- The moving plate of a delta robot: six rod joints hold it, and it carries the drive that turns the tool.
- Datum: plate centre, in the plane of the joint balls.
- Six ball studs, M8 × 11, in opposed pairs on tangential lines 45 mm out at 90°, 210° and 330°. Balls ±50 mm along each line, stud shoulders (Ø16) 38 mm behind the balls. Ring spanners must turn on them.
- Servo above: 40 mm square, turned −8°, Ø30 × 2.5 pilot, four M4 on Ø46, Ø8 shaft 25 mm long, at least 12 mm of it in the reducer.
- Reducer below: Ø30 × 3 register, through holes on the same circle.
- Cable bracket: two M3 screws at (7.5, 32) and (14.5, 32) in the servo's axes. One M5 air port beside the servo.
- Loads: 80 N at the tool, 276 N a rod. Keep it light.
- 120 a year.

Each stud's shoulder must seat 12 mm from its pair's middle, which fixes three lugs 24 mm wide. They are 16 mm high to back the whole Ø16 shoulder. One M8 hole runs through each lug and takes both studs, 22 of its 24 mm.

Between the lugs the plate is only 10 mm thick, to save mass and to let 15 mm of the servo's shaft reach the reducer. Its edge lies 33 mm from the centre, 12 mm inside the studs' axes, so a ring spanner can turn.

Servo and reducer share one set of four screws that pass through the plate. A Ø30 register 3 mm deep on top and a 2.5 mm spigot below centre them on one axis, round a Ø22 hole for the shaft.

The plate is milled from 7075-T6 in two set-ups, and the stud threads are drilled in a jig. At 120 a year that needs no casting pattern, and the strong alloy suits threads that reverse their load at every pick.

The model, in CadQuery:

```python
"""Platform."""

import cadquery as cq
from math import cos, hypot, radians, sin

ARM_ANGLES = (330, 90, 210)
PLATFORM_R = 45
CLEARANCE = {2.5: 2.9, 3: 3.4, 4: 4.5, 5: 5.5, 6: 6.6, 8: 9}
LEAD_IN = 0.5
ARM_T = 24
STUD_ROOT_D = 16
STUD_THREAD = 8
PLATFORM_T, PLATFORM_EDGE, PLATFORM_CORNER, PLATFORM_FILLET = 10, 33, 50, 3.5  # a ring spanner or a deep socket turns freely between the edge and a stud
LUG_T, LUG_FROM, LUG_ROUND = STUD_ROOT_D, 35, 6
TOOL_TURN = -8
TOOL_PILOT = 30
TOOL_CIRCLE = 46
TOOL_PILOT_L, TOOL_REGISTER_L, TOOL_SHAFT_WAY, TOOL_PLAY = 2.5, 3, 22, 0.03  # the platform has a register above and a spigot below
ANCHOR_AT = (11, 23)
ANCHOR_HOLES = [(-3.5, 9), (3.5, 9)]
AIR_PORT_AT, AIR_PORT = (-35, 20), 5


def polar(radius, angle):
    return radius * cos(radians(angle)), radius * sin(radians(angle))


def turned(point, angle):
    x, y = point
    c, s = polar(1, angle)
    return x * c - y * s, x * s + y * c


def circle_of(diameter, count, start=0):
    return [polar(diameter / 2, start + 360 * k / count) for k in range(count)]


ANCHOR_SCREWS = [turned((ANCHOR_AT[0] + x, ANCHOR_AT[1] + y), TOOL_TURN) for x, y in ANCHOR_HOLES]
TOOL_SCREWS = circle_of(TOOL_CIRCLE, 4, 45)
LUG_END = PLATFORM_R + LUG_T / 2


def platform_outline():
    corner = (PLATFORM_CORNER - PLATFORM_EDGE * cos(radians(60))) / sin(radians(60))
    side = [(PLATFORM_EDGE, -corner), (PLATFORM_EDGE, -ARM_T / 2), (LUG_END, -ARM_T / 2), (LUG_END, ARM_T / 2), (PLATFORM_EDGE, ARM_T / 2), (PLATFORM_EDGE, corner)]
    return (
        cq.Workplane("XY")
        .polyline([turned(point, arm) for arm in ARM_ANGLES for point in side])
        .close()
        .extrude(LUG_T, both=True)
        .edges("|Z")
        .filter(lambda edge: hypot(edge.Center().x, edge.Center().y) < LUG_END)
        .fillet(PLATFORM_FILLET)
    )


lug = (
    cq.Workplane("XY", origin=(LUG_FROM, 0, 0))
    .box(LUG_END - LUG_FROM, 2 * ARM_T, LUG_T, centered=(False, True, True))
    .edges("|Y and >X")
    .fillet(LUG_ROUND)
    .cut(cq.Workplane("XZ").center(PLATFORM_R, 0).circle(STUD_THREAD / 2).extrude(2 * ARM_T, both=True))
)

platform = (
    cq.Workplane("XY")
    .polygon(3, 4 * LUG_FROM)
    .extrude(PLATFORM_T / 2, both=True)
    .rotate((0, 0, 0), (0, 0, 1), ARM_ANGLES[0] + 60)
)
for arm in ARM_ANGLES:
    platform = platform.union(lug.rotate((0, 0, 0), (0, 0, 1), arm))
platform = platform.intersect(platform_outline())

spigot = (
    cq.Workplane("XY", origin=(0, 0, -PLATFORM_T / 2))
    .circle((TOOL_PILOT - TOOL_PLAY) / 2)
    .extrude(-TOOL_PILOT_L)
    .faces("<Z")
    .edges()
    .chamfer(LEAD_IN)
)
platform = platform.union(spigot)

top = cq.Workplane("XY", origin=(0, 0, PLATFORM_T / 2))
platform = (
    platform.copyWorkplane(top)
    .pushPoints([(0, 0)])
    .hole(TOOL_PILOT, TOOL_REGISTER_L)
    .edges("%CIRCLE")
    .filter(lambda edge: edge.radius() > TOOL_SHAFT_WAY / 2)
    .sort(lambda edge: edge.Center().z)[-1]
    .chamfer(LEAD_IN)
)
for places, diameter in (([(0, 0)], TOOL_SHAFT_WAY), ([turned(p, TOOL_TURN) for p in TOOL_SCREWS], CLEARANCE[4]), ([AIR_PORT_AT], AIR_PORT), (ANCHOR_SCREWS, 3)):
    platform = platform.copyWorkplane(top).pushPoints(places).hole(diameter)

result = platform
```
